At each end of a sheet-metal folder, a crank joins the leaf to its 30 mm hinge journal, locked by a 10 mm cross pin from the front, and guides the leaf as it is lowered by up to 5 mm. From the hinge axis down, a sleeve with a 26 mm bore slides on the crank from 35 to 280 mm, an M8 lock bolt presses on it from the front at 160 to 165 mm, and below follow an M20 adjusting knob, with a 25 mm O-ring in its 30 mm deep socket, and at 349 mm an M8 screw that ends the travel. The leaf pulls down with 14.5 kN, two people pulling against the angle stop put 390 N m through one crank, a cheek stands 30 mm outside its axis and the bed 47 mm from the hinge, and unheated shops need 1,000 a year.

The hardest load is the pull against the angle stop, which bends the stem just under the head: 390,000 / (π × 25.95³ / 32) = 227 N/mm². That is almost the yield of mild steel, so the crank is turned from C45 bar.

The head is 47 mm across, which leaves 8.5 mm beside the journal's bore and 6.5 mm to the cheek for a thrust washer. It ends 31 mm above the hinge, and so swings past the bed.

The stem is 25.95 mm, a sliding fit, and steps down inside the sleeve's lower end. A 25 mm land follows for the O-ring, tapered at its foot so that the ring slides on. The M20 end carries the leaf at 14,500 / 245 = 59 N/mm², and its tip is tapped M8 for the travel stop.

A flat 24 mm long takes the lock bolt over the whole 5 mm of travel, and keeps its marks off the sliding surface.

The model, in CadQuery:

```python
"""Crank. A head pinned to the journal, and a stem on which the leaf's sleeve slides."""

import cadquery as cq

SETBACK = 5  # greatest drop of the leaf
RUN = 0.05  # play of a running fit, off the shaft
EDGE, BROAD_EDGE = 1, 2  # chamfers of turned ends
COVE_R = 1  # in turned shoulders and waists
THREAD_LEAD = 2  # chamfer at the start of an M20 thread
PITCH = {6: 1, 8: 1.25, 10: 1.5, 12: 1.75, 16: 2, 20: 2.5}
O_RING_ID = 25
JOURNAL_D = 30
SLEEVE_L = 245
CRANK_D, CRANK_UP, CRANK_DOWN = 47, 31, 35
STEM_D, STEM_LAND, STEM_THREAD_D, STEM_THREAD = 26, 25, 20, 45
STEM_SHOULDER = 1 - CRANK_DOWN - SLEEVE_L  # from the hinge; it stays inside the sleeve
STEM_NECK = STEM_SHOULDER - STEM_LAND
STEM_TIP = STEM_NECK - STEM_THREAD
LOCK_DOWN = 160
LOCK_FLAT = 12
LOCK_FLAT_L = 24
CRANK_PIN_D = 10
KEEPER_SCREW_D = 8
KEEPER_THREAD = 17
O_RING_LEAD = 3


def tapped_hole(plane, d, depth, pitch=None):
    """A blind thread sunk into the plane, drilled three pitches deeper."""
    pitch = pitch or PITCH[d]
    thread = cq.Workplane(plane).circle(d / 2).extrude(-depth)
    drill = cq.Workplane(plane).circle(round(d - pitch, 1) / 2).extrude(-(depth + 3 * pitch))
    return thread.union(drill)


def turned(*points):
    """Revolves the half section (radius, z) about z."""
    return cq.Workplane("XZ").polyline(points).close().revolve(360, (0, 0), (0, 1))


head, stem, land, crest, centre = CRANK_D / 2, (STEM_D - RUN) / 2, O_RING_ID / 2, STEM_THREAD_D / 2, KEEPER_SCREW_D / 2 + EDGE
crank = turned(
    (0, STEM_TIP + centre), (centre, STEM_TIP), (crest - THREAD_LEAD, STEM_TIP), (crest, STEM_TIP + THREAD_LEAD), (crest, STEM_NECK),
    (land - EDGE, STEM_NECK), (land, STEM_NECK + O_RING_LEAD), (land, STEM_SHOULDER), (stem, STEM_SHOULDER + EDGE),
    (stem, -CRANK_DOWN), (head, -CRANK_DOWN), (head, CRANK_UP - BROAD_EDGE), (head - BROAD_EDGE, CRANK_UP), (0, CRANK_UP),
)
# the cove where the stem meets the head
crank = crank.edges(
    cq.selectors.BoxSelector((-STEM_D, -STEM_D, -CRANK_DOWN - 1), (STEM_D, STEM_D, -CRANK_DOWN + 1), boundingbox=True)
).edges(cq.selectors.RadiusNthSelector(0)).fillet(COVE_R)

tip = cq.Plane(origin=(0, 0, STEM_TIP), xDir=(1, 0, 0), normal=(0, 0, -1))
crank = crank.cut(tapped_hole(tip, KEEPER_SCREW_D, KEEPER_THREAD))
crank = crank.cut(cq.Workplane("YZ").circle(JOURNAL_D / 2).extrude(CRANK_D, both=True))
crank = crank.cut(cq.Workplane("XZ").circle(CRANK_PIN_D / 2).extrude(CRANK_D, both=True))
crank = crank.cut(  # the lock bolt's flat
    cq.Workplane("XY")
    .box(STEM_D, STEM_D, LOCK_FLAT_L)
    .translate((0, -LOCK_FLAT - STEM_D / 2, -LOCK_DOWN - SETBACK / 2))
)

result = crank
```
